- Two per robot, 120 a year.
- Draws the inner ring of a crossed roller bearing (50 x 66 x 8) against a shoulder on a joint's output flange.
- Flange: carries a male M50 x 1 thread from 0.8 to 4.5 behind the bearing's rear face.
- Inner and outer ring meet at about 58 across. The nut turns with the inner ring and must not touch the outer one.
- Round the nut stands a fixed lip with a 63 mm bore.
- Behind it, a gear cup bolts to the flange's end, 4.5 from the bearing; outside 40 mm across its surface lies 6 from the bearing.
- Load: up to 130 N m of overturning moment through the bearing.
- Fitted from behind, before the gear. Greased surroundings.

Little axial room is left, so a thin ring nut has to do. It is 4.5 thick, level with the flange's end.

If the whole moment hung on the nut, the equivalent pull would be 4 × 130 / 0.05 = 10.4 kN. The contact face, from the ring's bevel at 50.4 to 53 across, has 211 mm², so it sees 49 MPa. C45 steel takes that easily.

Outside 53 mm the face steps back by 0.4, which keeps it off the outer ring. The outside is 61.5 across and clears the fixed lip by 0.75 all round.

A spanner would not fit round it in that bore. Two crossed cuts, 3 wide and 1.2 deep, leave four slots in the rear face for a pin key. The nut is turned and threaded from tube, then slotted.

The moment reverses as the arm moves, and could work a plain nut loose. It goes on with medium thread-locker, and both threads are degreased first.

The part in CadQuery (millimetres):

```python
"""Large bearing nut. z runs forward along the joint's axis: the bearing's rear face is at z = 38.5, and the nut reaches back from there to z = 34."""

import cadquery as cq

cap_top = 54
seal = (55, 63, 5)  # bore, outside, width, as for all bearings
cross = (50, 66, 8)
nut = (4.5, 1)  # thickness, pitch
rows = 1  # of output bearings
NUT_SLOT = (3, 1.2)

cross_top = cap_top - seal[2] - 2.5
cross_low = cross_top - rows * cross[2]
flex_top = cross_low - nut[0]


def make_bearing_nut():
    """Draws the inner ring of the output bearing against the flange's shoulder, whatever the ring's width."""
    width, depth = NUT_SLOT
    bore, face, outside = cross[0], cross[0] + 3, cross[1] - 4.5
    body = (
        cq.Workplane("XY", origin=(0, 0, flex_top))
        .circle(outside / 2)
        .extrude(nut[0] - 0.4)
        .faces("|Z")
        .edges()
        .chamfer(0.3)
        .faces(">Z")
        .workplane()
        .circle(face / 2)
        .extrude(0.4)
        .faces(">Z")
        .workplane()
        .hole(bore)
    )
    slot = cq.Workplane("XY", origin=(0, 0, flex_top)).box(cross[1], width, 2 * depth)
    return body.cut(slot).cut(slot.rotate((0, 0, 0), (0, 0, 1), 90))


result = make_bearing_nut()
```
